- First gear of a micro servo's drive: it takes the motor's torque to a plastic wheel at 31:7.
- Datum: the motor's front face, z = 0, on the shaft axis.
- Shaft: plain steel, 1.0 mm, ending at z = 3.3. The motor's bearing boss reaches z = 0.7 and must stay clear.
- Wheel: 31 teeth, module 0.3, 20 degrees, profile shift -0.85, tip 9.5 mm, face from z = 1.2 to 1.9, centre distance 5.7 mm.
- Another gear passes overhead at z = 3.4.
- Torque 1.02 mN m at stall, reversing. Speed 17,000 rpm on 4.8 V.
- It must not slip on the shaft for the life of the servo.
- Greased, in damp air.
- 500,000 a year.

Seven teeth at module 0.3 leave very little metal: the root circle is 1.64 mm and the shaft takes 1.0 of it. That rules out plastic, since a 0.33 mm ring under a press fit would creep and slip. Free-cutting brass holds the fit, runs well against a plastic wheel and suits bar work at this volume. The blank is turned and drilled, the bore reamed and the teeth hobbed.

The bore is 0.985, so it grips the shaft by 0.015 with no key or glue. The wheel needs only 0.7 mm of face, but I make the pinion 2 mm long for the sake of the grip. Set at z = 0.9 it clears the motor's boss by 0.2 and the gear overhead by 0.5.

A profile shift of +0.5 thickens the teeth at the root. The tooth load is only 1.02 / 1.05 = 1 N.

CAD program (CadQuery, mm):

```python
"""Motor pinion. Brass, pressed on the motor shaft; z = 0 is its underside, 0.9 above the motor's front face"""

import math
import cadquery as cq

STAGES = [
    (0.3, 7, 31, 0.7, 20, 5.7),
    (0.25, 9, 40, 1.0, 25, 6),
    (0.35, 8, 26, 2.0, 25, 6),
    (0.4, 7, 22, 4.4, 20, 6),
]
TOOTH_FORMS = [
    ((0.5, 2.91, 1.64), (-0.85, 9.5, 8.22)),  # this wheel and the next line's pinion are one nylon piece, moulded small: the nylon swells into both meshes
    ((0.35, 2.87, 1.83), (-0.93, 10.06, 9.02)),
    ((0.55, 3.77, 2.32), (-0.4, 9.6, 8.15)),
    ((0.45, 3.87, 2.2), (0.11, 9.7, 8.04)),
]
THINNING = 0.025  # of each tooth, in modules; the axles' play adds the rest of the backlash
MOTOR_PINION_L = 2
MOTOR_PINION_BORE = 0.985


def polar(radius, degrees):
    return radius * math.cos(math.radians(degrees)), radius * math.sin(math.radians(degrees))


def gear_outline(stage, pinion):
    """The pinion or the wheel of that stage: involute teeth with full round roots; one tooth lies on +x."""
    module, teeth = STAGES[stage][0], STAGES[stage][1 if pinion else 2]
    shift, tip_d, root_d = TOOTH_FORMS[stage][0 if pinion else 1]
    angle, pitch = math.radians(STAGES[stage][4]), 360 / teeth
    base, tip, root = module * teeth / 2 * math.cos(angle), tip_d / 2, root_d / 2

    def roll(radius):
        return math.acos(base / max(radius, base))

    def half_tooth(radius):
        at_pitch = (math.pi / 2 + 2 * shift * math.tan(angle) - THINNING) / teeth
        return math.degrees(at_pitch + math.tan(angle) - angle - math.tan(roll(radius)) + roll(radius))

    def floor(radius):
        """How deep an arc reaches that touches both flanks of a gap at that radius."""
        half_gap = math.radians(pitch / 2 - half_tooth(radius))
        return radius * (math.cos(roll(radius)) - math.sin(half_gap)) / math.cos(roll(radius) + half_gap)

    foot = min((root + module * k / 200 for k in range(200)), key=lambda radius: abs(floor(radius) - root))
    radii = [foot + (tip - foot) * k / 6 for k in range(7)]
    outline = cq.Workplane("XY").moveTo(*polar(foot, -half_tooth(foot)))
    for middle in (k * pitch for k in range(teeth)):
        rising = [polar(r, middle - half_tooth(r)) for r in radii]
        falling = [polar(r, middle + half_tooth(r)) for r in reversed(radii)]
        outline = (
            outline.spline(rising[1:], includeCurrent=True)
            .threePointArc(polar(tip, middle), falling[0])
            .spline(falling[1:], includeCurrent=True)
            .threePointArc(polar(root, middle + pitch / 2), polar(foot, middle + pitch - half_tooth(foot)))
        )
    return outline.close()


pinion = (
    gear_outline(0, True)
    .extrude(MOTOR_PINION_L)
    .faces("<Z")
    .workplane(origin=(0, 0, 0))
    .hole(MOTOR_PINION_BORE)
)

result = pinion
```
